Four cables, two of 7 mm and two of 5 mm, run through the middle of a hollow reducer in a robot's forearm. Please design the liner that turns with the reducer's output and keeps grease off them.

Take z = 0 at the end face of the output's spigot, counting back into the gears. The output's bore is 32.06 mm for the first 25 mm. Behind it a gear shaft with a 35 mm bore spins freely. A lip seal for a 32 mm shaft, fixed in the housing, runs from z 113 to 120. Behind the seal the cables leave into open space. In front of z = 0 there is room for 44 mm across and 8 mm of length.

It turns at up to 360°/s and carries only seal friction. It stays in grease, indoors of all seals. We build 150 robots a year with one each.

The job is a smooth 32 mm tube that reaches through the seal. It carries next to no load and lives in grease, so plain C45, blackened, is enough. It is turned from hollow bar with a tailstock, because it is 129 mm long and slender. Where the seal runs it is then plunge-ground to Ra 0.2 to 0.8 µm, since the fine spiral left by turning would carry grease past the lip.

The bore is 25.4 mm. The four cables lie in a bundle about 21 mm across, so they pass without rubbing hard, and the wall is still 3.3 mm.

At the front a collar of 36 × 3 mm stops against the spigot's face and sets the depth. The 0.06 mm of play over 25 mm of the output's bore is filled with retaining compound, which both holds the sleeve and seals it there. Round the spinning shaft 1.5 mm stays free on each side. The tube ends 6 mm behind the seal, so the lip runs on full diameter. A smooth chamfer at 20° from 32 down to 29 mm leads the lip on; it is 4.1 mm long and stops 1.9 mm short of the seal. A plain broken edge of 0.5 mm only comes down to 31 mm, about the lip's own free bore, so the lip can catch on it and fold or be cut.

CAD program (build123d, mm):

```python
"""Axis 4 sleeve."""

from collections import namedtuple
from build123d import *

LEAD_IN = 0.5
PITCH = {3: 0.5, 4: 0.7, 5: 0.8, 6: 1, 8: 1.25, 10: 1.5, 12: 1.75, 14: 1, 16: 2, 20: 1.5, 22: 1.5}
HP_TUBE = 6.35
PITCH[HP_TUBE] = 0.907
SLEEVE_4 = (32, 25.4, 126)
LIP_CHAMFER = (1.5, 4.12)  # depth and length, 20 degrees to the axis: the tube's end leads the seal's lip on; smooth and free of burrs
Seat = namedtuple("Seat", "name plane d rise fit", defaults=(False,))  # a round cut that rises from its floor; a fit is H7, with a lead-in at its mouth
Flat = namedtuple("Flat", "name plane width height rise corner", defaults=(0,))  # a pad that is faced; with a corner radius, a pocket
Holes = namedtuple("Holes", "name plane spots d depth kind through", defaults=("drill", False))  # kind: drill, flat, tap, ream or sink


def corners(width, height):
    return [(u * width / 2, v * height / 2) for u, v in ((1, 1), (-1, 1), (-1, -1), (1, -1))]


def run_out(holes):
    """How far the drill goes on under a blind thread or a blind reamed hole."""
    return 0 if holes.through else 3 * PITCH[holes.d] if holes.kind == "tap" else 1 if holes.kind == "ream" else 0


def cutters(f):
    """What a seat, a flat or a set of holes takes away."""
    if isinstance(f, Flat):
        return [Solid.extrude(f.plane * outline(corners(f.width, f.height), f.corner), f.plane.z_dir * f.rise)]
    r = f.d / 2
    if isinstance(f, Seat):
        wall = [(r, f.rise - LEAD_IN), (r + 2 * LEAD_IN, f.rise + LEAD_IN)] if f.fit else [(r, f.rise)]
        return [f.plane * spun([(0, 0), (r, 0), *wall, (0, wall[-1][1])])]
    steps = [(r, 0), (r - f.depth, -f.depth)] if f.kind == "sink" else [(r, -f.depth - 0.5 * f.through)]
    if run_out(f):
        core = r - (PITCH[f.d] / 2 if f.kind == "tap" else 0.1)
        steps += [(core, -f.depth), (core, -f.depth - run_out(f))]
    tool = spun([(0, 0.5), (r, 0.5), *steps, (0, steps[-1][1])])
    return [f.plane.location * Pos(*spot) * tool for spot in f.spots]


def cut_features(features):
    """Takes seats and flats, then holes, out of the part that is being built."""
    for holes in (False, True):
        if tools := [tool for f in features if isinstance(f, Holes) == holes for tool in cutters(f)]:
            add(tools, mode=Mode.SUBTRACT, clean=False)


def spun(points, rounded=(), radius=0):
    """A solid of revolution about z from its half section (r, z); the corners listed are rounded."""
    return Solid.revolve(Plane.XZ * outline(points, {k: radius for k in rounded}), 360, Axis.Z)


def outline(points, radii=0):
    """A polygon as a face, with one radius at all its corners or {corner: radius}."""
    radii = radii if isinstance(radii, dict) else dict.fromkeys(range(len(points)), radii)
    with BuildSketch() as sketch:
        Polygon(*points, align=None)
        for k, radius in radii.items():
            if radius:
                fillet(sketch.vertices().sort_by_distance((*points[k], 0))[0], radius)
    face = sketch.face()
    return face if face.normal_at().Z > 0 else -face


def stepped(steps, edge=LEAD_IN, bore=False):
    """One side of a turned section from steps (diameter, z from, z to), with every outside corner broken."""
    out, sign = [], -1 if bore else 1
    for k, (d, z0, z1) in enumerate(steps):
        r = d / 2
        proud = [not 0 <= j < len(steps) or sign * (d - steps[j][0]) > 0 for j in (k - 1, k + 1)]
        broken = [min(edge, abs(d - steps[j][0]) / 4) if 0 <= j < len(steps) else edge for j in (k - 1, k + 1)]
        out += [(r - sign * broken[0], z0), (r, z0 + broken[0])] if proud[0] else [(r, z0)]
        out += [(r, z1 - broken[1]), (r - sign * broken[1], z1)] if proud[1] else [(r, z1)]
    return out


def turned(outside, inside=(), edge=LEAD_IN):
    """Revolves a stepped outside and a stepped bore."""
    hollow = stepped(inside, edge, True) if inside else [(0, outside[0][1]), (0, outside[-1][2])]
    return spun(stepped(outside, edge) + hollow[::-1])


Turned = namedtuple("Turned", "outside inside holes edge", defaults=((), (), LEAD_IN))  # steps (diameter, z from, z to)
SLEEVE_4_SIZES = Turned([(36, -3, 0), (SLEEVE_4[0], 0, SLEEVE_4[2])], [(SLEEVE_4[1], -3, SLEEVE_4[2])])
piece = SLEEVE_4_SIZES

with BuildPart() as part:
    add(turned(piece.outside, piece.inside, piece.edge))
    cut_features(piece.holes)
    # The chamfer's cutter reaches past both of its ends
    r, end, (depth, length) = SLEEVE_4[0] / 2, SLEEVE_4[2], LIP_CHAMFER
    add(spun([(r + depth, end - 2 * length), (r + depth, end + length), (r - 2 * depth, end + length)]), mode=Mode.SUBTRACT)

result = part.part
```
